Our polishing chuck does not fit the robot's standard tool flange, so something has to join them. From the flange face outward, on the flange's axis:
- Flange: 200 across, centring bore 100 H7 × 8 deep, six M10 threads, 18 deep, on a 160 circle, the first at 0°; a 10 mm pin stands out 9 mm on the same circle at 30°.
- Chuck: flat base 122 across with four M8 screws on a 104 circle, the first at 45°. They reach 13 mm in. Its base must stand 40 mm from the flange.

The robot's full load may hang here one day: 730 N m of tilting moment. Weight comes off the payload. The M10 heads must be reachable with the chuck off, and below the rim's face. One for each of 1,000 robots a year.

Two screw circles, 160 and 104 mm, can share one round piece with a step between them. Aluminium 6061-T6 saves payload, and everything centred is turned before the holes are drilled.

- A spigot of 99.96 mm, 6 mm long, centres it in the flange's 8 mm deep bore.
- The flange part is 224 mm across and 22 mm thick. The six M10 heads sink 11 mm into it, with 11 mm of metal left under them.
- A boss of 138 mm rises to 40 mm for the chuck. It ends just inside the screw counterbores, so a key goes straight in.
- The full load pulls on the worst chuck screw with 4 × 730 / (4 × 0.104) = 7 kN. The M8 threads are therefore 16 mm deep, so that the screws hold over their full 13 mm.
- A reamed 10 mm hole, blind and 10 mm deep, fits the pin and fixes the angle.

The part in FreeCAD (millimetres):

```python
"""Tool adapter."""

import math
import FreeCAD as App
import Part
from FreeCAD import Vector

SLIP = 0.04
PITCH = {3: 0.5, 5: 0.8, 6: 1, 8: 1.25, 10: 1.5, 12: 1.75, 16: 2, 20: 2.5, 24: 3}
CLEAR = {3: 3.4, 5: 5.5, 6: 6.6, 8: 9, 10: 11, 12: 13.5, 16: 17.5, 20: 22, 24: 26}


def polar(r, angle):
    return r * math.cos(math.radians(angle)), r * math.sin(math.radians(angle))


def circle_of(d, count, first=None):
    return [polar(d / 2, (180 / count if first is None else first) + 360 * k / count) for k in range(count)]


def spun(points):
    """A solid of revolution about Z through points (diameter, height)."""
    section = [Vector(d / 2, 0, z) for d, z in points]
    face = Part.Face(Part.makePolygon(section + section[:1]))
    return face.revolve(Vector(0, 0, 0), Vector(0, 0, 1), 360)


def clearance(z, spots, thread, depth):
    return [Part.makeCylinder(CLEAR[thread] / 2, depth, Vector(x, y, z - depth)) for x, y in spots]


def tapped(z, spots, thread, depth):
    """Blind, from above, with the thread as its diameter down to depth."""
    core = round(thread - PITCH[thread] + 0.01, 1)
    core_depth = depth + 2 * PITCH[thread]
    hole = spun([(0, 0), (thread, 0), (thread, -depth), (core, -depth), (core, -core_depth), (0, -core_depth - 0.3 * core)])
    return [hole.translated(Vector(x, y, z)) for x, y in spots]


def pin_holes(spots, d):
    """Blind, from the underside, so that the pins are shut in."""
    depth, lead, core = 10, 0.4, d - 0.2
    hole = spun([(0, 0), (d + 2 * lead, 0), (d, lead), (d, depth), (core, depth), (0, depth + 0.3 * core)])
    return [hole.translated(Vector(x, y, 0)) for x, y in spots]


ADAPTER_T = 40
TOOL_SCREWS, TOOL_PIN, CHUCK_SCREWS = circle_of(160, 6, 0), [polar(80, 30)], circle_of(104, 4)

# turned contour, rising in z, with its outside corners chamfered
SPIGOT_D, FLANGE_D, BOSS_D = 100 - SLIP, 224, 138
FLANGE_T, EDGE = 22, 1
TOOL_ADAPTER = [
    (0, -6),
    (SPIGOT_D - 2 * EDGE, -6),
    (SPIGOT_D, -6 + EDGE),
    (SPIGOT_D, 0),
    (FLANGE_D - 2 * EDGE, 0),
    (FLANGE_D, EDGE),
    (FLANGE_D, FLANGE_T - EDGE),
    (FLANGE_D - 2 * EDGE, FLANGE_T),
    (BOSS_D, FLANGE_T),
    (BOSS_D, ADAPTER_T - EDGE),
    (BOSS_D - 2 * EDGE, ADAPTER_T),
    (0, ADAPTER_T),
]

# screw seats
ADAPTER_SINK = 11
ADAPTER_CUTS = [Part.makeCylinder(17.5 / 2, 11, Vector(x, y, ADAPTER_SINK)) for x, y in TOOL_SCREWS]
ADAPTER_HOLES = [
    *clearance(ADAPTER_SINK, TOOL_SCREWS, 10, 11),
    *pin_holes(TOOL_PIN, 10),
    *tapped(ADAPTER_T, CHUCK_SCREWS, 8, 16),
]

result = spun(TOOL_ADAPTER).cut(ADAPTER_CUTS).cut(ADAPTER_HOLES)
Part.show(result)
```
